The crossbar of a pane-lifting head, a 40 mm square tube with 3 mm walls, hangs on a steel shaft, and this part lines the hole through the bar so that shaft and nut have solid metal to bear on. From the bar's rear face, against which an 8 mm head plate is welded, the shaft's 30 mm stub reaches 32 mm in and continues as an M20 thread out of the front face, at 40 mm, where a washer of 37 mm and a nut are tightened to 80 N m. The stub passes 573 N m of bending and 2.7 kN of weight into plate and boss together; 150 heads are made a year, for use in the open.

Without a liner the nut would crush the hollow bar. At 80 N m an M20 nut pulls with about 80 / (0.2 × 0.02) = 20 kN.

The boss is 36 mm outside, just under the washer, and its 30 mm seat leaves a 3 mm wall: 20,000 / 311 mm² = 64 MPa in compression. The seat is 34 mm deep, so the stub stops 2 mm short and the nut clamps the boss, not the stub's end. The remaining 6 mm land, with a 21 mm hole for the thread, takes the pull at 35 MPa in shear.

Bending presses the stub on the ends of its seat. Over some 37 mm of plate and boss that is about 85 MPa, well inside S355.

It is turned from bar to the bar's full 40 mm depth, so it can be welded at both faces. The seat is bored after welding, in one pass with the plate. A 0.5 mm chamfer leads the stub in.

The part in CadQuery (millimetres):

```python
"""Crossbar boss."""

import cadquery as cq

LEAD = 0.5  # lead-in chamfer
HEAD_STUB_D = 30
CROSSBAR_BOSS_D, CROSSBAR_BOSS_END, CROSSBAR_BOSS_HOLE = 36, 6, 21  # the nut clamps through it
CROSSBAR = 40


boss = (
    cq.Workplane("XY")
    .circle(CROSSBAR_BOSS_D / 2)
    .circle(CROSSBAR_BOSS_HOLE / 2)
    .extrude(CROSSBAR)
    .cut(cq.Workplane("XY").circle(HEAD_STUB_D / 2).extrude(CROSSBAR - CROSSBAR_BOSS_END))
    .faces("<Z")
    .edges(cq.selectors.RadiusNthSelector(0))
    .chamfer(LEAD)
)

result = boss
```
